A laboratory freezer has a stainless inner liner and a painted steel back panel, with foam between them. If a live wire touches the liner, the current must reach the earthed panel. This part is that path.

- Joins the liner's back wall (0.6 mm 304 stainless) to the inside of the back panel. The two faces are parallel and 75.6 mm apart.
- The liner's back can be reached from behind until the panel goes on, last.
- The panel has a 3.3 mm hole for one 3.2 mm blind rivet, set from outside.
- Resistance below 0.1 ohm.
- Liner down to -35 °C, panel at 25 °C: it should leak well under 1 W of heat.
- Foam is poured round it and it can never be reached again.
- 1,500 a year.

The strap has to conduct current well and heat badly, and short metal paths usually do both. Stainless 304 settles it. A section of 30 x 0.8 mm over 74 mm gives about 2 milliohms, far below the limit. At 60 K it leaks 16 x 24e-6 x 60 / 0.074 = 0.3 W. Copper of that section would leak over 7 W.

Stainless also welds to the liner without a second metal in the joint, which matters in a place nobody can inspect.

The shape is a C, laser-cut and bent twice, with no tool of its own. One 34 mm foot is welded flat on the liner. The other lies against the panel, with a 3.3 mm hole in its middle for the rivet. The C is open on one side, so a welding tip can reach the inner foot between the two.

The 2 milliohms are the strap's alone. Paint on the panel would insulate the outer foot, and a painted hole the rivet, and the path to earth would be left to chance. So the panel's designer is asked to have its inside masked, before painting, over a 50 mm circle round the hole. The foot's corners lie 23 mm from the hole's middle, so the whole foot is riveted down on bare steel, with 2 mm to spare. Measure from liner to panel before the foam is poured, while a bad joint can still be mended.

The part in build123d (millimetres):

```python
"""Earth strap."""

from build123d import *

DEPTH = 867
SKIN = 0.8
LINER = 0.6
REAR = DEPTH - SKIN  # inside of the back panel
BACK = 790
RIVET_HOLE = 3.3
STRAP_W = 30
SUB = Mode.SUBTRACT
ALONG = {"X": (0, 90, 0), "Y": (-90, 0, 0), "Z": (0, 0, 0)}


def about(middle, size):
    return middle - size / 2, middle + size / 2


def holes(d, places, axis="Z", length=20):
    with Locations(*places):
        Cylinder(d / 2, length, rotation=ALONG[axis], mode=SUB)


def prism(sketch, plane, span, mode=Mode.ADD):
    start, end = sorted(v * sum(plane.z_dir) for v in span)
    extrude(plane.offset(start) * sketch, end - start, dir=plane.z_dir, mode=mode)


def fold(plane, points, t, span, r=None):
    """Sheet t thick, to the left of the points, bent at each of them to the inside radius r."""
    face = [Vector(p) for p in points]
    left = [(b - a).normalized().rotate(Axis.Z, 90) for a, b in zip(face, face[1:])]
    back = [p + (m + n) * t / (1 + m.dot(n)) for p, m, n in zip(face, left[:1] + left, left + left[-1:])]
    with BuildSketch(mode=Mode.PRIVATE) as section:
        Polygon(*face, *back[::-1], align=None)
        for p, q, m, n in zip(face[1:], back[1:], left, left[1:]):
            outer, inner = (p, q) if m.cross(n).Z > 0 else (q, p)
            fillet(section.vertices().sort_by_distance(outer)[0], (r or t) + t)
            fillet(section.vertices().sort_by_distance(inner)[0], r or t)
    prism(section.sketch, plane, span)


a, b = about(0, STRAP_W + 4)
with BuildPart() as part:
    fold(Plane.XY, [(a, BACK + LINER), (b, BACK + LINER), (b, REAR), (a, REAR)], SKIN, about(0, STRAP_W))
    holes(RIVET_HOLE, [(0, REAR)], "Y")

result = part.part
```
